- Control panel and handhold in front of a patient who rides a moving robot seat.
- Datum: the top of a flat mounting plate, at the middle of its cable hole, which lies 13 mm nearer than the plate's own middle; "near" is toward the rider. The plate slopes down away from the rider at 52°.
- ST5.5 tapping screws come up through the plate, and stand 20 mm out of it, 52 mm near and 76 mm far, each 116 to both sides.
- It carries a display of 168 × 100 × 6 mm, whose socket hangs 7 mm below, 20 mm far of its middle. Also twelve 16 mm push buttons and two 22 mm stop buttons, with nuts behind. Therapists on both sides must reach half of each.
- A separate back closes it from below, 6 mm above the datum.
- The rider's grip: 500 N, square to the plate, 191 mm near.
- Gloves, disinfectant, no sharp edges.
- Ten per year.

Panel and handle are one piece, because a bolted-on handle would put its joint just where the rider pulls. PA12 printing allows a solid handle and a 3 mm thin panel in the same part, with no tool to pay for.

The handle is an arch round an open window. Its bar is about 32 × 37 mm, which a hand can close round. With 250 N going to each side over some 50 mm, the bar sees only about 2 MPa. Its roots run into the two near screw posts. The pull acts 139 mm beyond these, and the far posts stand 128 mm behind them, so it tips the panel: the far posts take 500 × 139 / 128 = 543 N, or 270 each, and the near ones 520 each the other way. The 3 mm shell between them bears 500 × 139 = 69,500 N mm with a section modulus of about 6,000 mm³, so it sees about 12 MPa. PA12 bears some 45.

All along the handle its edges are rounded by 5 mm, above and below. The brief allows no sharp edges, and square ones would press into the rider's fingers just where they close. The panel's rim is only 3 mm thick and bears the back, so it can't take such a rounding itself. The handle therefore reaches 3 mm lower than the rim, level with the outside of the 3 mm back, and ends 3 mm short of it. The rounding starts down there, and takes only 0.4 mm off the rim. The other edges that a hand can reach, such as the two where the handle's underside ends before the back, and those of the display's well, the far recess and the window's far side, are rounded by 1 mm with a file after printing; the program draws them square.

The face tilts 11° from the plate toward the rider, but still leans 41° away from him. The display lies parallel to the plate, in a well with sloping sides. On each side a facet drops away at 40° and holds six buttons and a stop, turned toward the therapist there. Holes have 0.4 mm of play.

Four posts have 4.3 mm pilots, 24 mm deep, for tapping screws. The far edge has a recess 100 mm wide. The wall there is closed: even a slot of 14 × 6 mm would let disinfectant reach the electronics and the stop buttons' contacts.

CAD program (FreeCAD, mm):

```python
"""Console. Z = 0 lies 52 mm under the top of the mounting plate; X points away from the rider."""

import math
import FreeCAD as App
import Part
from FreeCAD import Vector


def tan(degrees):
    return math.tan(math.radians(degrees))


WALL = 3
CONSOLE_BACK, CONSOLE_FACE, CONSOLE_TILT, CONSOLE_FACET, CONSOLE_FACET_AT = 58, 129, 11, 40, 132
CONSOLE_PLAN = [(-208, 56, 30), (-62, 174, 60), (88, 182, 45), (102, 0, 900)]  # along, across, corner radius
CONSOLE_WINDOW = [(-176, 40, 12), (-66, 104, 8)]
CONSOLE_NOTCH, CONSOLE_LIP = (93, 50, 62, 84), 109  # in its far edge: floor, half width, from, to
HANDLE_FOOT, HANDLE_END, HANDLE_ROUND = 55, -67, 5  # its underside is level with the outside of the back, which begins at -64
BUTTON, STOP_BUTTON = 16, 22  # threads
STALK_HIGH = 46
CLAMP_THICK = 6
DISPLAY_AT = 8
DISPLAY_FLOOR = 108
DISPLAY_WELL = [(-80, 104, 4), (72, 104, 6)]
BUTTON_SPOTS, STOP_SPOT = [(t + shift, s) for t in (-10, 16, 42) for shift, s in ((7, 17), (0, 41))], (-41, 26)
CONSOLE_SCREWS = [(t, s * 116) for t in (-52, 76) for s in (1, -1)]


def between(x=(-3000, 3000), y=(-3000, 3000), z=(-3000, 3000)):
    """The block to which a piece is trimmed."""
    (x0, x1), (y0, y1), (z0, z1) = sorted(x), sorted(y), sorted(z)
    return Part.makeBox(x1 - x0, y1 - y0, z1 - z0, Vector(x0, y0, z0))


def outline(corners, z=0, less=0):
    """A flat wire at height z through convex corners (x, y, radius), drawn in by less."""
    points = [Vector(x, y, z) for x, y, _ in corners]
    arcs = []
    for i, (point, corner) in enumerate(zip(points, corners)):
        radius = corner[2]
        back = (points[i - 1] - point).normalize()
        ahead = (points[(i + 1) % len(points)] - point).normalize()
        inward = (back + ahead).normalize()
        half_angle = back.getAngle(ahead) / 2
        centre = point + inward * (radius / math.sin(half_angle))
        reach = radius / math.tan(half_angle)
        scale = (radius - less) / radius
        arcs.append((
            centre + (point + back * reach - centre) * scale,
            centre - inward * (radius - less),
            centre + (point + ahead * reach - centre) * scale,
        ))
    edges = []
    for arc, following in zip(arcs, arcs[1:] + arcs[:1]):
        edges.append(Part.Arc(*arc).toShape())
        edges.append(Part.LineSegment(arc[2], following[0]).toShape())
    return Part.Wire(edges)


def both_sides(corners):
    """Corners of one side, then their mirror images."""
    return [*corners, *((x, -y, r) for x, y, r in reversed(corners) if y)]


def disc(d, z0, z1):
    return Part.makeCylinder(d / 2, abs(z1 - z0), Vector(0, 0, min(z0, z1)))


def square(x0, x1, y0, y1, radius):
    return [(x0, y0, radius), (x1, y0, radius), (x1, y1, radius), (x0, y1, radius)]


CONSOLE_TOP = App.Placement(Vector(0, 0, CONSOLE_FACE), App.Rotation(Vector(0, 1, 0), -CONSOLE_TILT))


def facet(side):
    return CONSOLE_TOP * App.Placement(
        Vector(0, side * CONSOLE_FACET_AT, 0), App.Rotation(Vector(1, 0, 0), -side * CONSOLE_FACET)
    )


def on_facet(side, t, s):
    return facet(side) * App.Placement(Vector(t, side * s, 0), App.Rotation())


BUTTONS = [on_facet(side, t, s) for side in (1, -1) for t, s in BUTTON_SPOTS]
STOPS = [on_facet(side, *STOP_SPOT) for side in (1, -1)]


def is_level(face):
    u0, u1, v0, v1 = face.ParameterRange
    return abs(face.normalAt((u0 + u1) / 2, (v0 + v1) / 2).z) > 0.5


def console_body(less):
    body = Part.Face(outline(both_sides(CONSOLE_PLAN), HANDLE_FOOT, less)).extrude(Vector(0, 0, 120))
    for at in (CONSOLE_TOP, facet(1), facet(-1)):
        body = body.cut(between(z=(-less, 3000)).transformed(at.toMatrix()))
    if not less:
        body = body.cut(Part.Face(outline(both_sides(CONSOLE_WINDOW))).extrude(Vector(0, 0, 200)))
        # where an upright wall meets the top or the underside, outside and in the window
        level_edges = [e for f in body.Faces if is_level(f) for e in f.Edges]
        rims = [e for e in body.Edges if sum(e.isSame(other) for other in level_edges) == 1]
        body = body.makeFillet(HANDLE_ROUND, rims)
    well = both_sides([(t, half - 14, r) for t, half, r in DISPLAY_WELL])
    bottom = outline(well, DISPLAY_FLOOR - less, -less)
    top = outline(well, DISPLAY_FLOOR - less + 45, -less - 45 * tan(22))
    return body.cut(Part.makeLoft([bottom, top], True, True))


console = console_body(0)
console = console.cut(between(x=(HANDLE_END, 300), z=(0, CONSOLE_BACK)))  # the panel's rim lies higher, on the back

# the hollow leaves a wall around the notch
floor, half, low, high = CONSOLE_NOTCH
hollow = console_body(WALL).common(between(x=(CONSOLE_WINDOW[1][0] + 6, 300)))
hollow = hollow.cut(between((floor - WALL, 200), (-half - WALL, half + WALL), (low - 1, high + WALL)))
console = console.cut(hollow)
lip = outline(square(floor - WALL, CONSOLE_LIP, -half - WALL, half + WALL, 4), CONSOLE_BACK)
console = console.fuse(Part.Face(lip).extrude(Vector(0, 0, low - CONSOLE_BACK))).removeSplitter()
console = console.cut(between((floor, 200), (-half, half), (low, high)))

for t, across in CONSOLE_SCREWS:  # posts down to the mounting plate; the near ones grow out of the handle's roots
    top, foot = CONSOLE_FACE + t * tan(CONSOLE_TILT) - 1.5, STALK_HIGH + CLAMP_THICK
    post = [disc(14, foot, top).translated(Vector(t, across, 0))]
    if t < 0:
        post.append(between((t - 10, t), (across - 7, across + 7), (CONSOLE_BACK, top - 1)))
    console = console.fuse(post).removeSplitter()
    console = console.cut(disc(4.3, foot, foot + 24).translated(Vector(t, across, 0)))

console = console.cut([
    disc(thread + 0.4, -WALL - 1, 1).transformed(at.toMatrix())
    for thread, places in ((BUTTON, BUTTONS), (STOP_BUTTON, STOPS))
    for at in places
])
console = console.cut(between((DISPLAY_AT + 12, DISPLAY_AT + 28), (-12, 12), (DISPLAY_FLOOR - 5, DISPLAY_FLOOR + 1)))

# Edges that are drawn square are rounded by 1 with a file, wherever a hand can reach them
result = console.removeSplitter()
Part.show(result)
```
